- Keeps three O-rings in their gland when a valve's rod is pushed down through them, and guides the rod.
- Rod: 6 mm, sliding 86 mm, greased.
- It sits in a PVC cap, in a round pocket open at the cap's underside. The pocket is 3.55 mm deep, 10.97 mm across at the mouth and 10.91 mm at its inner end, where it steps in to the 9.05 mm gland.
- It must stay in by itself while the cap is handled. Afterwards the flat top of the valve's body covers the pocket, apart from a slot 7.8 mm wide across the middle, which widens to 8.1 mm round the rod.
- It must never hold the cap off the body.
- The load is the O-rings' drag, under 60 N. Water reaches both faces.
- 50,000 are needed a year.

The load is small and the pocket is PVC, so a moulded PVC ring is enough. It is pressed in dry.

At 11 mm across it has 0.09 mm of interference at the pocket's inner end and 0.03 mm at the mouth, so it starts easily and then grips. A 0.3 mm chamfer at each end leads it in either way up.

It is 3.3 mm high. Pushed home against the step, it stands 0.25 mm inside the cap's underside, so the cap still seats on the body. If it ever slips, the body's top catches it on both sides of the 7.8 mm slot.

The 6.2 mm hole guides the rod with 0.2 mm of play and is too small for the O-rings to follow. The mould gate feeds the floor of a well 1.6 mm across and 0.5 mm deep in one end face, so its scar stays below the surface.

The model, in CadQuery:

```python
"""Retainer. Pressed in dry behind the O-rings; the top of the valve's body then shuts it in."""

import cadquery as cq

ROD_HOLE = 6.2  # guides the 6 mm rod
RETAINER_D = 11
RETAINER_H = 3.3
WELL_D, WELL_DEPTH, WELL_Y = 1.6, 0.5, (RETAINER_D + ROD_HOLE) / 4  # sinks the scar of the retainer's gate

well = cq.Workplane("XY").center(0, WELL_Y).circle(WELL_D / 2).extrude(WELL_DEPTH, taper=10)

retainer = (
    cq.Workplane("XY")
    .circle(RETAINER_D / 2)
    .extrude(RETAINER_H)
    .edges("%CIRCLE")
    .chamfer(0.3)
    .faces(">Z")
    .workplane()
    .hole(ROD_HOLE)
    .cut(well)
)

result = retainer
```
